Inside a car-charging socket, two of these pick up the plug's 3 mm pilot pins; at 100,000 sockets that makes 200,000 a year. The current is only milliamps, but the contact must stay reliable outdoors for years of daily plugging.

Measure from the contact's mouth, toward the wire. The pin enters there. The socket body gives a round passage of 4.8 mm, widening to 6.1 mm from 22.5 to 26 mm, where an O-ring of 4.5 × 1 mm must seal on the contact. A plate behind, from 26 to 29 mm, has a 3.7 mm hole and must trap the contact against pushing. The wire is 0.34 mm² and is crimped on before fitting, behind the plate. Wire end no further than 40 mm.

A one-piece sleeve turned from brass bar serves as spring, seal seat and crimp. Brass C260 springs well enough and still crimps; silver keeps the contact resistance low.

The sleeve is 4.5 mm outside, to suit the O-ring, and bored 3.2 mm, so the pin enters freely. Two crossed slits, 13 mm long, make four fingers. They are closed in to 2.6 mm at the mouth, so the pin lifts each by 0.2 mm. Taken as a flat strip, the root sees 1.5 × 105,000 × 0.65 × 0.2 / 13² = 120 MPa, well within hard brass, though the finger's curved section sees somewhat more.

A 5.9 mm collar, 2 mm thick, ends at 26 mm against the plate. The 2.2 mm tail passes through the plate's hole and ends at 36 mm. It has a 1.1 mm crimp cup, 8 mm deep. The closing-in is a separate step and decides the grip, so it needs checking.

The model, in CadQuery:

```python
"""Signal contact."""

from math import radians, sin
import cadquery as cq

SIGNAL = dict(pin=3, sleeve=4.5, bore=20, slit=13, tail=2.2, cup=1.1)
SLEEVE_Z = 12
BACK_Z = 38
TAIL_Z = 48
BORE_PLAY = 0.2
CLOSE_IN = 0.3
SLIT_W = 0.8
COLLAR_T = 2
COLLAR_RISE = 0.7
CUP_DEPTH = 8
size = SIGNAL

r, bore, tail, cup, slit = size["sleeve"] / 2, (size["pin"] + BORE_PLAY) / 2, size["tail"] / 2, size["cup"] / 2, size["slit"]
back, end = BACK_Z - SLEEVE_Z, TAIL_Z - SLEEVE_Z
finger = [(bore, slit), (bore, 0.4), (bore + 0.4, 0), (r, 0), (r, slit)]
profile = [
    *[(x - CLOSE_IN * (1 - z / slit), z) for x, z in finger],
    (r, back - COLLAR_T), (r + COLLAR_RISE, back - COLLAR_T), (r + COLLAR_RISE, back), (tail, back), (tail, end),
    (cup, end), (cup, end - CUP_DEPTH), (0, end - CUP_DEPTH - 0.6 * cup), (0, size["bore"] + 0.6 * bore), (bore, size["bore"]),
]
sleeve = cq.Workplane("XZ").polyline(profile).close().revolve(360, (0, 0), (0, 1))

root, mouth = SLIT_W / 2, SLIT_W / 2 - CLOSE_IN * sin(radians(45))
for plane in ("XZ", "YZ"):
    slot = (
        cq.Workplane(plane)
        .polyline([(mouth, 0), (root, slit), (-root, slit), (-mouth, 0)])
        .close()
        .extrude(2 * r, both=True)
    )
    sleeve = sleeve.cut(slot)

result = sleeve
```
